Design the removable roof of a robot's sensor housing. The housing is an upright sheet channel, open at the top, and the roof also carries a small lidar that hangs inside it.

Positions are forward from the robot's front wall, and down from the housing's top edge.
- The housing's cheeks are 94 mm apart over their outsides. Each has M4 nuts at 32 and 82 forward, 15.4 down.
- At the top, the housing's front face lies 106.6 forward. Behind, only the robot's front wall closes it, which rises 28.6 mm above the housing's edge.
- The lidar is 56 mm across, 41 high and weighs 110 g. It hangs centred at 65 forward, from two M4 threads 36 mm apart across the robot, and its top lies 2.6 mm above the housing's edge.
- Rain must run off outside the cheeks.
- The roof must lift off with the lidar attached, for cleaning.
- It may not reach past 110 forward.
- 100 a year, outdoors.

Rain decides the shape: the roof's sides must lap over the cheeks, not sit between them. I fold a shallow channel from 2 mm 5052 aluminium, 95 mm inside, 30 high and 107 long. Its sides hang 25.4 mm below the housing's edge, so water that runs down them drips off outside.

Two 4.5 mm holes in each side meet the cheeks' nuts. With the screws in the sides, only the lidar's two holes go through the roof, and their screw heads cover them. The lidar is screwed up against the flat underside first, and the two go on and come off together. At 110 g it asks nothing of the sheet.

The roof runs from 2 to 109 forward and covers the whole lidar, which lies between 37 and 93. The lower corners of the sides are rounded to 6 mm, since hands reach there when it is lifted off.

Rain also decides the length. A roof from 15 to 105 forward, enough for the lidar, would leave 15 mm of the housing open behind it and end 1.6 mm short of the housing's front face. This one overhangs that face by 2.4 mm, and the rear edge of its flat is turned up 15 mm. A self-adhesive foam strip, 3 mm thick and 12 high, goes on the back of that lip, flush with its top, and is squeezed to 2 mm against the robot's wall. Lip and strip are as wide as the roof, 99 mm, so water from the wall also runs off outside the cheeks.

The sides begin 8 forward, clear of the lip's fold. That leaves a 1 mm slit at each corner, which sealant closes after painting. To take the roof off, draw it 1 mm forward, so that the strip leaves the wall, and lift.

At 94 mm inside, the channel would have no play over the cheeks, which measure the same, and paint takes some 0.3 mm more. So it is folded to 95 mm inside; the screws then draw the cheeks against its sides.

The part in build123d (millimetres):

```python
"""Nose cap. x points forward, with the robot's front wall at x = 283; z = 0 lies 0.6 above the housing's top edge."""

from build123d import *

CLEAR = {3: 3.4, 4: 4.5, 5: 5.5, 6: 6.6, 8: 9}  # ISO 273 medium
SHEET = 2  # sheet thickness and inner bend radius
NOSE_HALF = 47
NOSE_CAP_X, NOSE_CAP_H, NOSE_CAP_SCREWS = (285, 392), 30, (315, 365)
NOSE_CAP_PLAY = 0.5  # a side, over the cheeks and their paint
NOSE_CAP_LIP, NOSE_CAP_SLIT = 15, 1  # the lip's height above the roof, and the slit between its fold and each side; a foam strip seals it to the wall
DOWN = (0, 0, -1)
RIGHT = (0, -1, 0)
ON = (Align.CENTER, Align.CENTER, Align.MIN)


def outline(points, plane=Plane.XY):
    """A closed sketch through points; a third number rounds that corner."""
    with BuildSketch(plane) as sketch:
        Polygon(*[p[:2] for p in points], align=None)
        for p in points:
            if len(p) > 2:
                fillet(sketch.vertices().sort_by_distance(p[:2])[0], p[2])
    return sketch.sketch


def strip(middle, t, plane):
    """The section of bent sheet along its middle line, with an inner radius of one thickness."""
    ways = [(Vector(b) - Vector(a)).normalized() for a, b in zip(middle, middle[1:])]
    sides = {1: [], -1: []}
    for p, a, b in zip(middle, ways[:1] + ways, ways + ways[-1:]):
        mitre, turn = Vector(-a.Y - b.Y, a.X + b.X) / (1 + a.dot(b)), a.cross(b).Z
        for side, points in sides.items():
            q = Vector(p) + mitre * side * t / 2
            points.append((q.X, q.Y, t if turn * side > 0 else 2 * t) if abs(turn) > 1e-6 else (q.X, q.Y))
    return outline(sides[1] + sides[-1][::-1], plane)


def holes(d, depth, places, along=DOWN, lead=0):
    with Locations(*[Plane(p, z_dir=along) for p in places]):
        Cylinder(d / 2, depth, align=ON, mode=Mode.SUBTRACT)
        if lead:
            Cone(d / 2 + lead, d / 2, lead, align=ON, mode=Mode.SUBTRACT)


NOSE_LIDAR_X = 348

y, top = NOSE_HALF + NOSE_CAP_PLAY + SHEET / 2, 2 * SHEET
lip, sides = NOSE_CAP_X[0] + SHEET / 2, NOSE_CAP_X[0] + 3 * SHEET  # the sides begin clear of the lip's fold
with BuildPart() as piece:
    extrude(strip([(lip, top + NOSE_CAP_LIP), (lip, top - SHEET / 2), (sides + SHEET, top - SHEET / 2)], SHEET, Plane.XZ), y + SHEET / 2, both=True)
    with Locations(*[(sides - NOSE_CAP_SLIT, s * (NOSE_HALF + SHEET), top) for s in (1, -1)]):  # the slits
        Box(4 * SHEET, 4 * SHEET, 4 * SHEET, align=(Align.MIN, Align.CENTER, Align.CENTER), mode=Mode.SUBTRACT)
    extrude(strip([(-y, top - NOSE_CAP_H), (-y, top - SHEET / 2), (y, top - SHEET / 2), (y, top - NOSE_CAP_H)], SHEET, Plane.YZ.offset(sides)), NOSE_CAP_X[1] - sides)
    fillet(piece.edges().filter_by(Axis.Y).group_by(Axis.Z)[0], 6)
    holes(CLEAR[4], 3 * NOSE_HALF, [(x, y + SHEET, -16) for x in NOSE_CAP_SCREWS], RIGHT)
    holes(CLEAR[4], SHEET, [(NOSE_LIDAR_X, s * 18, top) for s in (1, -1)])

result = piece.part
```
